A fork holds a webcam's tilting head, 44 mm wide. X runs along the tilt axis and Y rearward from the pan axis; the tilt axis lies at Y −9, Z 0.

- Rear: the neck's face at Y 20, with a pilot ring Ø24.36 × 1, gapped 1.18 at top and bottom. Three 2 × 6 screws for plastics enter on a Ø17 circle.
- The head sweeps a 21.4 radius.
- Right: the motor's pilot, Ø10.4 × 0.4 with two flats, and three M1.6 screws on Ø15.
- Left: a pivot's Ø6.4 neck, floating 0.2; three 1.4 screws on Ø15; a Ø2 stop peg at radius 7.5, loaded with 67 N.
- Hidden leads, laid in after the head: Ø1.5 with a 14.4 × 2.8 × 1.15 plug to the left, two up to Ø1.2 to the right.
- Covers: on each arm a strip 3.16 wide and 1.2 thick, hooked under the roofs of the cable passages at Z 2; on each ear a cap Ø24.4 × 0.5 on 0.15 tape.
- 50 N down on the head; roll within 0.2° at the neck.
- Turning circle 80 mm; 200,000 a year.

The fork must be stiff, hollow and full of detail, so it is moulded in PBT-GF30. The halves part on the level plane through the tilt axis, and slides form the pockets in ears and hub. The same slides must form the upright outer faces of ears, arms and hub, which have no draft for the halves.

The ears are Ø27.2 and 5.5 mm thick, with 0.5 mm to the head on each side. Each arm is a channel 17.4 mm high. Its slot is 2.6 mm wide, open at the top for the leads, between two walls: about 1.4 mm beside the head, 2.2 mm at the rear. Under 26 N at 25.5 mm the thinner pair alone bends at about 5 MPa. Twist of the open section adds to that and needs a test.

Two keys, 1.1 mm wide, fit the ring's gaps with about 0.03 mm a side. At a radius of 11.7 mm that holds roll within 0.2°.

The right ear has a 1.4 mm web with a keyed hole for the motor. The left web is 2.9 mm; its slot bears on the peg's sides but lets it float radially. Hub and left ear have deeper passages, so that the long plug can dip through end-on.

The model, in build123d:

```python
"""Yoke."""

import math
from build123d import *

TILT_Y = -9
WALL = 1.4
PLAY, SNUG = 0.12, 0.03  # a side: where a moulding locates a cover, and where a fit sets an axis or the horizon
GATE_ROOM = 0.5  # for a gate's vestige, from the gated face to the next piece


def around(radius, *angles):
    """Points on a circle, by their angle from the first axis."""
    return [(radius * math.cos(math.radians(a)), radius * math.sin(math.radians(a))) for a in angles]


NECK_Y = 20
HUB_R = 13.65
HUB_BORE_R, HUB_KEY_W = 12.3, 1.1
HUB_SCREWS = around(8.5, 90, 210, 330)
EAR_R, EAR_IN, EAR_OUT, EAR_EDGE = 13.6, 22.5, 28, 0.5
BAND_H, YOKE_IN_Y, YOKE_IN_R, YOKE_OUT_R = 17.4, 13, 4.5, 11.5
CAP_R, CAP_T = 12.2, 0.5
EAR_WEB, IDLE_WEB, EAR_POCKET_R, TAPE_T = 1.4, 2.9, 10.2, 0.15
STRIP_W, STRIP_T, STRIP_X, STRIP_Y = 3.4, 1.2, 13.1, 2.8  # the covers lie in the arms' top faces
TROUGH_W, TROUGH_FLOOR, PASSAGE_Z = 2.6, 2.4, (-2.6, 2)
SILL_Z, SILL_Y = -5.5, 5.5  # in the hub and the left ear the passages are deeper, so that the harness's plug can dip through
ARM_X, ARM_Y, ARM_R = (EAR_IN + EAR_OUT) / 2, (YOKE_IN_Y + NECK_Y) / 2, (YOKE_IN_R + YOKE_OUT_R) / 2
ARM_DRAFT = 0.6
PRY_X, PRY_W = STRIP_X + 3, 1.6
EAR_PCD_R = 7.5
EAR_SCREWS = around(EAR_PCD_R, 60, 180, 300)
PEG_ANGLE, PEG_D = 120, 2
PEG = around(EAR_PCD_R, PEG_ANGLE)[0]
MOUNT_PILOT_D = 10.4
MOUNT_FLAT = 4.5
MOUNT_FLATS = (120, 240)
PIVOT_NECK_D = 6.4
PIVOT_FLOAT = 0.2
UP = (Align.CENTER, Align.CENTER, Align.MIN)
DOWN = (Align.CENTER, Align.CENTER, Align.MAX)


def outline(plane, *points):
    with BuildSketch(plane) as sketch:
        Polygon(*points, align=None)
    return sketch.sketch


def yoke_plan(x, y, radius):
    with BuildSketch() as plan:
        Polygon((-x, -30), (x, -30), (x, y), (-x, y), align=None)
        fillet(plan.vertices().group_by(Axis.Y)[-1], radius)
    return plan.sketch


def arm_strip(width, z, play=0):
    """A band along the middle of the right arm, from hub to ear."""
    with BuildSketch() as plan:
        for half, mode in ((width / 2 - play, Mode.ADD), (play - width / 2, Mode.SUBTRACT)):
            add(yoke_plan(ARM_X + half, ARM_Y + half, ARM_R + half), mode=mode)
        with Locations((STRIP_X + play, STRIP_Y + play)):
            Rectangle(30, 30, align=(Align.MIN, Align.MIN), mode=Mode.INTERSECT)
    return plan.sketch.moved(Location((0, 0, z)))


def cable_trough():
    """A slot in the right arm, between two full walls, with a ledge for its cover; a notch takes a pry blade and the vestige of the cover's gate."""
    ledge = BAND_H / 2 - STRIP_T
    with BuildPart() as trough:
        extrude(arm_strip(TROUGH_W, ledge), amount=TROUGH_FLOOR + STRIP_T - BAND_H, taper=ARM_DRAFT)
        fillet(trough.faces().sort_by(Axis.Z)[0].edges(), 0.8)
        extrude(arm_strip(STRIP_W, ledge), amount=STRIP_T + 1)
        with Locations((PRY_X, ARM_Y + STRIP_W / 2 - PLAY, ledge)):
            Box(PRY_W, 2 * GATE_ROOM, STRIP_T + 1, align=UP)
    return trough.part


def fork_room():
    """Between the arms: their faces lean back from the parting, but for a flat land under two of the motor's screws."""
    with BuildPart() as room:
        extrude(yoke_plan(EAR_IN, YOKE_IN_Y, YOKE_IN_R), amount=HUB_R + 1, taper=-ARM_DRAFT)
        mirror(about=Plane.XY)
        with Locations((EAR_IN, TILT_Y + EAR_SCREWS[0][0], 0)):
            Box(2, 2.6, 16, align=(Align.MIN, Align.CENTER, Align.CENTER), mode=Mode.SUBTRACT)
    return room.part


def mount_pilot(play):
    """The motor base's pilot, round but for two flats, as the ears see it (y, z)."""
    with BuildSketch() as pilot:
        Circle(MOUNT_PILOT_D / 2 + play)
        for angle in MOUNT_FLATS:
            with Locations(*around(MOUNT_FLAT + play + 1, angle)):
                Rectangle(2, MOUNT_PILOT_D, rotation=angle, mode=Mode.SUBTRACT)
    return pilot.sketch


def ear_room(web):
    """In the right ear: the room behind its web, the cap's seat, and the cables' passage from the trough."""
    floor, seat = EAR_IN + web, EAR_OUT - CAP_T - TAPE_T
    with BuildPart() as room:
        revolve(outline(Plane.XY, (floor, 0), (floor, EAR_POCKET_R - 0.1), (seat, EAR_POCKET_R), (seat, CAP_R + PLAY), (EAR_OUT, CAP_R + PLAY), (EAR_OUT, 0)), Axis.X)
        low, high = PASSAGE_Z
        extrude(outline(Plane.YZ.offset(EAR_IN + EAR_WEB), (0, low), (CAP_R - 0.2, low), (CAP_R - 0.2, high), (0, high)), amount=seat - EAR_IN - EAR_WEB)
    return room.part


def motor_ear_pocket():
    """A keyed hole takes the motor's pilot, and a window beside it the stator's plug."""
    with BuildPart() as pocket:
        add(ear_room(EAR_WEB))
        with BuildSketch(Plane.YZ.offset(EAR_IN)):
            add(mount_pilot(SNUG))
            with Locations(*EAR_SCREWS):
                Circle(0.9)
            Rectangle(EAR_POCKET_R - 0.3, -2 * PASSAGE_Z[0], align=(Align.MIN, Align.CENTER))
            with Locations((0, sum(PASSAGE_Z) / 2)):
                Rectangle(CAP_R - 0.8, PASSAGE_Z[1] - PASSAGE_Z[0], align=(Align.MIN, Align.CENTER))
        extrude(amount=EAR_WEB)
    return pocket.part.moved(Location((0, TILT_Y, 0)))


def idle_ear_pocket():
    """The pivot floats in its holes until its bearing has lined it up; the stop peg bears on the sides of a slot."""
    with BuildPart() as pocket:
        add(mirror(ear_room(IDLE_WEB), about=Plane.YZ, mode=Mode.PRIVATE))
        with BuildSketch(Plane.YZ.offset(-EAR_IN)):
            Circle(PIVOT_NECK_D / 2 + PIVOT_FLOAT)
            with Locations(PEG):
                SlotOverall(PEG_D + 2 * PIVOT_FLOAT, PEG_D + 0.1, rotation=PEG_ANGLE)
            with Locations(*EAR_SCREWS):
                Circle(0.6)
        extrude(amount=-IDLE_WEB)
        with BuildSketch(Plane.YZ.offset(-EAR_IN - EAR_WEB)):
            Polygon((SILL_Y, 0), (SILL_Y, SILL_Z), (CAP_R - 2.3, SILL_Z), (CAP_R - 0.2, PASSAGE_Z[0] - 0.15), (CAP_R - 0.2, 0), align=None)
        extrude(amount=EAR_IN + EAR_WEB - EAR_OUT)
    return pocket.part.moved(Location((0, TILT_Y, 0)))


def hub_room():
    """Inside the yoke's hub, round three screw bosses and two keys, with the cables' passages to the troughs."""
    floor = YOKE_IN_Y + WALL
    with BuildPart() as room:
        revolve(outline(Plane.XY, (0, floor), (HUB_BORE_R - 0.1, floor), (HUB_BORE_R, NECK_Y - 0.3), (HUB_BORE_R + 0.3, NECK_Y), (0, NECK_Y)), Axis.Y)
        with BuildSketch(Plane.XZ.offset(-NECK_Y)):
            with Locations((0, (PASSAGE_Z[1] + SILL_Z) / 2)):
                Rectangle(2 * STRIP_X + 0.5, PASSAGE_Z[1] - SILL_Z + 0.06)
        extrude(amount=NECK_Y - ARM_Y + TROUGH_W / 2 + 0.1, taper=ARM_DRAFT)
        with Locations(Plane.XZ.offset(-NECK_Y)), Locations(*HUB_SCREWS):
            Cone(2.15, 2, NECK_Y - floor, rotation=(180, 0, 0), align=DOWN, mode=Mode.SUBTRACT)
        half = HUB_KEY_W / 2
        for z in (10, -13):
            extrude(outline(Plane.XY.offset(z), (-half - 0.06, floor), (half + 0.06, floor), (half, NECK_Y - 0.3), (half - 0.15, NECK_Y), (0.15 - half, NECK_Y), (-half, NECK_Y - 0.3)),
                    amount=3, mode=Mode.SUBTRACT)
        with Locations(Plane.XZ.offset(-NECK_Y)), Locations(*HUB_SCREWS):
            Cone(0.85, 0.8, NECK_Y - floor, align=UP)
    return room.part


with BuildPart() as yoke:
    with BuildSketch(Plane.YZ) as side:
        with Locations((TILT_Y, 0)):
            Circle(EAR_R)
        Polygon((TILT_Y, -BAND_H / 2), (NECK_Y, -BAND_H / 2), (NECK_Y, BAND_H / 2), (TILT_Y, BAND_H / 2), align=None)
        fillet([v for v in side.vertices() if TILT_Y < v.X < 3], 1.5)
    extrude(amount=EAR_OUT, both=True)
    with BuildSketch(Plane.XZ.offset(-NECK_Y)) as front:
        Circle(HUB_R)
        Rectangle(2 * HUB_R + 4, BAND_H)
        fillet([v for v in front.vertices() if abs(v.X) < HUB_R and abs(v.Y) > 1], 5)
    extrude(amount=NECK_Y - YOKE_IN_Y + 1)
    extrude(yoke_plan(EAR_OUT, NECK_Y, YOKE_OUT_R), amount=20, both=True, mode=Mode.INTERSECT)
    rim = Wire(yoke_plan(EAR_OUT, NECK_Y, YOKE_OUT_R).edges())
    chamfer([e for e in yoke.edges() if rim.distance_to((e.position_at(0.5).X, e.position_at(0.5).Y, 0)) < 0.01 and not (e.geom_type == GeomType.LINE and abs(e.center().Z) < 0.01)], EAR_EDGE)
    for hollow in (fork_room(), cable_trough(), motor_ear_pocket(), idle_ear_pocket(), hub_room()):
        add(hollow, mode=Mode.SUBTRACT)
    mirror(cable_trough(), about=Plane.YZ, mode=Mode.SUBTRACT)

result = yoke.part
```
